- In a walking toy robot two upright pushrods carry the legs' swing to the arms. This part makes one rod rise as the other falls.
- Datum: the axis of a fixed post midway between the rods' eyes, at the rods' front face.
- The post is 7.6 to 7.7 across. The part is kept on it between a web and a 9 mm washer, which stand 3.3 apart; the web ends level with the datum.
- The eyes lie 18 to each side. Each is a slot 7.16 high and 8.2 wide, through 5.2 of rod.
- Stroke: 2.6 up and down, one to two cycles a second.
- Worst load: a child forces both legs the same way, and each eye pushes with 136 N in the same direction.
- Dry and without grease. The post is ABS, the rods are acetal.
- 100,000 a year.

The part rubs on a post and in two slots with no grease, so it is moulded in acetal. It is a flat lever, 3 thick, which turns on the post and has a peg at each end.

A stroke of 2.6 at 18 mm is a swing of 8.3°. The pegs then move sideways by only 0.2, which the wide slots take. They also turn in the slots, and so slide about 2 mm in each cycle. Acetal wears faster on the rods' acetal than on another plastic, and can squeak. At 4 mm a second at most I accept the wear; the squeak is still to be listened for on the first mouldings.

Each peg is 5.4 long, so it reaches right through its eye, and 6.9 across at the tip. A 3 mm core from the front keeps its wall even. With 136 N at mid-length it sees 136 × 2.8 / 31 mm³ = 12 MPa.

When both eyes push the same way, the lever bends about the post. I make the hub 20 across round a 7.85 bore: 136 × 18 / 188 mm³ = 13 MPa, far below what acetal bears. The eyes push 4.3 behind the lever's middle, so they also twist each arm, with 136 × 4.3 = 585 N mm. Beside the peg, where the arm is 14 wide, that makes 585 / 36 mm³ = 16 MPa of shear. This governs; acetal yields in shear at about 35 MPa, so the arm holds twice over. From the hub the outline runs straight to a 12 mm eye round each peg.

The part in CadQuery (millimetres):

```python
"""Rocker. Its pegs run in both pushrods, so that one rises as the other falls.

z = 0 is the lever's back face, 0.2 in front of the datum on the rods' face; z points away from the rods.
"""

from math import radians, sqrt, tan
import cadquery as cq

LEAD_IN = 0.3  # the chamfer on pins and bores


def turned(profile):
    """A body of revolution about the z axis, from (radius, height) points."""
    return cq.Workplane("XZ").polyline(profile).close().revolve(360, (0, 0, 0), (0, 1, 0))


def pin(d, tip, root, draft=0.0):
    """A round along z, wider by its draft toward root, with a lead-in at its tip."""
    return turned([
        (0, tip),
        (d / 2 - LEAD_IN, tip),
        (d / 2, tip + LEAD_IN),
        (d / 2 + (root - tip) * tan(radians(draft)), root),
        (0, root),
    ])


def seat_hole(d, mouth, floor):
    """A bore that is true to size, with a lead-in at its mouth."""
    return turned([
        (0, mouth - LEAD_IN),
        (d / 2 + 2 * LEAD_IN, mouth - LEAD_IN),
        (d / 2, mouth + LEAD_IN),
        (d / 2, floor),
        (0, floor),
    ])


ROD_T = 2.5
GUIDE_D = (7.7, 5.5)
ROCKER_PEG = 18
PEG_D = 7
PEG_CORE = 3
ROCKER_T = 3

HUB_R = 10
END_R = PEG_D / 2 + 2.5

# where the straight flanks touch the hub and the ends
c = (HUB_R - END_R) / ROCKER_PEG
s = sqrt(1 - c**2)
hub_x, hub_y = HUB_R * c, HUB_R * s
end_x, end_y = ROCKER_PEG + END_R * c, END_R * s

rocker = (
    cq.Workplane("XY")
    .moveTo(hub_x, hub_y)
    .lineTo(end_x, end_y)
    .threePointArc((ROCKER_PEG + END_R, 0), (end_x, -end_y))
    .lineTo(hub_x, -hub_y)
    .threePointArc((0, -HUB_R), (-hub_x, -hub_y))
    .lineTo(-end_x, -end_y)
    .threePointArc((-ROCKER_PEG - END_R, 0), (-end_x, end_y))
    .lineTo(-hub_x, hub_y)
    .threePointArc((0, HUB_R), (hub_x, hub_y))
    .close()
    .extrude(ROCKER_T)
)

peg = pin(PEG_D - 0.08, -2 * ROD_T - 0.4, 0.5, 0.5)
for side in (1, -1):
    rocker = rocker.union(peg.translate((side * ROCKER_PEG, 0, 0)))

cores = (
    cq.Workplane("XY", origin=(0, 0, -3.5))
    .pushPoints([(ROCKER_PEG, 0), (-ROCKER_PEG, 0)])
    .circle(PEG_CORE / 2)
    .extrude(ROCKER_T + 1 + 3.5)
)
rocker = rocker.cut(cores).cut(seat_hole(GUIDE_D[0] + 0.15, 0, ROCKER_T))

result = rocker
```
